A pilot's camera of 9 g hangs between two brackets at the nose of a quadcopter; this is the left one, 300 a year. Take as zero the axis of a round 3.5 mm standoff, at the top face of the guard eye that surrounds it. The eye is 6 mm across and 2 mm thick and rests on a 4.5 mm flange of the standoff, and the top plate lies 8 mm above it. The camera's flat side faces the standoff, 3.7 mm inboard of the axis. Its M2 side thread, 3.5 mm deep, lies 5.7 mm behind the axis and 2 mm below zero. The camera must turn about that thread from level to 30 degrees up and then be clamped, with a 5 mm washer under the screw's head. A 10 g jolt puts 0.4 N on this side.

The camera's thread lies behind and below the only support, so the cheek is a collar with a tab hanging from it. It is printed in PETG, upside down, so that the tab grows upward from the collar.

The collar is 3 high and 6.4 across. Its bore is reamed to 3.47, which grips the 3.5 standoff by 0.03, and a 0.5 countersink underneath starts it. It stops on the guard's eye, which sets the camera's height without a screw.

The tab is 2.2 thick and lies flat against the camera, so the side screw clamps the tilt by friction. It has a 2.2 hole in a rounded end of radius 2.5. A round relief of 5.25 cuts into the underside of the web between collar and tab, to let the washer and screw head in.

The model, in build123d:

```python
"""Left cheek. A collar on the standoff, which stops on the guard's eye and the flange under it, and a tab beside the pilot camera. z = 0 is the collar's underside."""

from build123d import *

UP = (Align.CENTER, Align.CENTER, Align.MIN)
M2_CLEAR = 2.2
CAP_HEAD_H = 2
WASHER_D = 5
PLATE_T, SHEET_T = 2.5, 2
POST_D = 3.5
POST_L = 15
PLATE_Z = CAP_HEAD_H
DECK = PLATE_Z + PLATE_T
GUARD_Z = DECK + POST_L
GUARD_TOP = GUARD_Z + SHEET_T
FRONT_STANDOFF = (13.2, -50)
REAMED_GRIP = 0.03
PRINTED_LEAD_IN = 0.5
PRINT_PLAY = 0.25
PILOT_PIVOT = (-44.3, 19.5)
PILOT_W = 19
CHEEK_T, CHEEK_H, CHEEK_R, SLEEVE_R, SLEEVE_BORE = 2.2, 3, 2.5, 3.2, POST_D - REAMED_GRIP  # reamed after printing, where TPU would stretch

x, y, z = PILOT_W / 2 - FRONT_STANDOFF[0], PILOT_PIVOT[0] - FRONT_STANDOFF[1], PILOT_PIVOT[1] - GUARD_TOP
with BuildPart() as cheek:
    with BuildSketch():
        Circle(SLEEVE_R)
        Polygon((x, 0), (1, 0), (1, 2.5), (x + CHEEK_T, y + CHEEK_R), (x, y + CHEEK_R), align=None)
    extrude(amount=CHEEK_H)
    with BuildSketch(Plane.YZ.offset(x)):
        with Locations((y, z)):
            Circle(CHEEK_R)
        with Locations((y, z / 2)):
            Rectangle(2 * CHEEK_R, -z)
        with Locations((y, z)):
            Circle(M2_CLEAR / 2, mode=Mode.SUBTRACT)
    extrude(amount=CHEEK_T)
    with Locations(Plane.YZ.offset(x + CHEEK_T)), Locations((y, z)):  # room for the washer and the screw's head
        Cylinder(WASHER_D / 2 + PRINT_PLAY / 2, 2 * SLEEVE_R, align=UP, mode=Mode.SUBTRACT)
    with Locations(Plane((0, 0, 0), z_dir=(0, 0, -1))):
        CounterSinkHole(SLEEVE_BORE / 2, SLEEVE_BORE / 2 + PRINTED_LEAD_IN, counter_sink_angle=90)

result = cheek.part
```
